- Joins two folding blades to a drone's motor; 12,000 a year.
- Datum: rotor axis and the motor's end face (z 0), z away from the motor.
- Motor: an 8 mm shaft end stands out 2 mm; two M3 threads 8 mm each side of the axis. The face has air windows from 15 mm radius outward.
- Blades: eyes 20 mm across and 5.5 thick, with a 0.5 mm washer on the motor's side and a wave spring washer, 1.1 mm free and pressed to 0.5, on the other. They turn on 5 mm pins, 24.5 mm each side of the axis, at right angles to the M3 line. Pin heads are 7 mm across and 0.8 high, on the motor's side.
- Each eye has a curved track in its face toward the motor, 2.4 mm wide and 1.8 deep at 6.9 mm radius, to end its swing.
- A plate beyond the blades holds the pins' far ends.
- At 5,000 rpm each blade pulls with about 950 N.

Both blade pins must stand parallel and equally far from the shaft, or the propeller shakes. I mill the hub from 7075 and ream pilot and pin holes in one set-up.

The body is a lozenge 6 mm thick, 23 wide in the middle and 19 round the pins. With half of 950 N on each pin end and 5 mm of grip under the sunk head, the hole bears 475 / (5 x 5) = 19 MPa.

A neck 22.6 mm across and 1.5 high seats on the motor inside its air windows and keeps the arms of the hub off them. On the other side a post 6.5 mm high carries the far plate. The two M3 clamp through the post, so tightening them never pinches the blades.

A 2 mm peg beside each pin runs in the eye's track and ends the swing.

CAD program (build123d, mm):

```python
"""Propeller hub. Here the motor's end face lies at z -53 and z points toward the motor, the other way from the brief's."""

import math
from functools import cache
from build123d import *

CUT = Mode.SUBTRACT
Z = Vector(0, 0, 1)
SIDES = (1, -1)
CLEAR = {2: 2.4, 2.2: 2.6, 2.5: 2.9, 2.9: 3.4, 3: 3.4, 4: 4.5}  # clearance holes
TIGHT = 0.02
B688 = (8, 10.6, 16, 5)
BELL_BOTTOM = -53
HUB_T, HUB_W, HUB_GAP, PLATE_T, HUB_SCREW_Y, BLADE_PIVOT, BLADE_PIN = 6, 19, 6.5, 2.5, 8, 24.5, 5
HUB_NECK = 1.5
HUB_NECK_D = 22.6
HUB_MIDDLE = 23
PIN_HEAD_D = 7
PIN_HEAD_T = 0.8
PEG_R = 6.9
PEG_D = 2
PEG_L = 2
HUB_TOP = BELL_BOTTOM - HUB_NECK
PLATE_Z = HUB_TOP - HUB_T - HUB_GAP


def outline(points):
    """A sketch through (u, v) corners; (u, v, r) rounds that corner."""
    with BuildSketch() as sketch:
        Polygon(*[p[:2] for p in points], align=None)
        for u, v, r in (p for p in points if len(p) > 2 and p[2]):
            fillet(sketch.vertices().sort_by_distance((u, v, 0))[0], r)
    return sketch.sketch


def oblong(u0, u1, v0, v1, r=0):
    return [(u0, v0, r), (u1, v0, r), (u1, v1, r), (u0, v1, r)]


def polar(r, degrees):
    return r * math.cos(math.radians(degrees)), r * math.sin(math.radians(degrees))


def prism(points, start, end, plane=Plane.XY, mode=Mode.ADD):
    return extrude(plane.offset(start) * outline(points), amount=end - start, dir=plane.z_dir, mode=mode)


def block(x0, x1, y0, y1, z0, z1, r=0, mode=Mode.ADD):
    return prism(oblong(min(x0, x1), max(x0, x1), min(y0, y1), max(y0, y1), r), z0, z1, mode=mode)


def seat(at, up=Z, across=None):
    """The place of a screw, a pin or a peg, which looks toward up."""
    return Plane(at, x_dir=across, z_dir=up).location


def rounds(seats, d, start, end, mode=Mode.ADD):
    """A cylinder at each seat, from start to end below it."""
    with Locations(*[s * Pos(0, 0, -(start + end) / 2) for s in seats]):
        Cylinder(d / 2, end - start, mode=mode)


def holes(seats, d, start, end):
    rounds(seats, d, start, end, CUT)


def at_z(points, z, up=Z):
    return [seat((x, y, z), up) for x, y in points]


AXIAL = [Location((0, 0, 0), (180, 0, 0))]  # for rounds and holes that are measured up the z axis
HUB_SEATS = at_z([(0, s * HUB_SCREW_Y) for s in SIDES], PLATE_Z - PLATE_T, -Z)


def hub_plan(z):
    """A lozenge, tangent to the round at each pin and to a larger one in the middle."""
    with BuildSketch(Plane.XY.offset(z)) as plan:
        lean = math.degrees(math.asin((HUB_MIDDLE - HUB_W) / 2 / BLADE_PIVOT))
        (u, v), (a, b) = polar(HUB_MIDDLE / 2, 90 - lean), polar(HUB_W / 2, 90 - lean)
        with BuildLine():
            for s in SIDES:
                ThreePointArc((s * (BLADE_PIVOT + a), b), (s * (BLADE_PIVOT + HUB_W / 2), 0), (s * (BLADE_PIVOT + a), -b))
                ThreePointArc((-u, s * v), (0, s * HUB_MIDDLE / 2), (u, s * v))
                for t in SIDES:
                    Line((s * u, t * v), (s * (BLADE_PIVOT + a), t * b))
        make_face()
    return plan.sketch


BLADE_PINS = at_z([(s * BLADE_PIVOT, 0) for s in SIDES], HUB_TOP)
PIN_SEAT = PIN_HEAD_T + 0.1


@cache
def make_propeller_hub():
    with BuildPart() as hub:
        extrude(hub_plan(HUB_TOP - HUB_T), amount=HUB_T)
        rounds(AXIAL, HUB_NECK_D, HUB_TOP, BELL_BOTTOM)
        block(-5.5, 5.5, -11.3, 11.3, PLATE_Z, HUB_TOP - HUB_T, 5)
        rounds(at_z([(s * (BLADE_PIVOT - PEG_R), 0) for s in SIDES], HUB_TOP), PEG_D, HUB_T, HUB_T + PEG_L)
        holes(AXIAL, B688[0] + 0.05, PLATE_Z, BELL_BOTTOM)
        holes(BLADE_PINS, BLADE_PIN - TIGHT, 0, HUB_T)
        holes(BLADE_PINS, PIN_HEAD_D + 0.5, 0, PIN_SEAT)
        holes(HUB_SEATS, CLEAR[3], 0, BELL_BOTTOM - PLATE_Z + PLATE_T)
    return hub.part


result = make_propeller_hub()
```
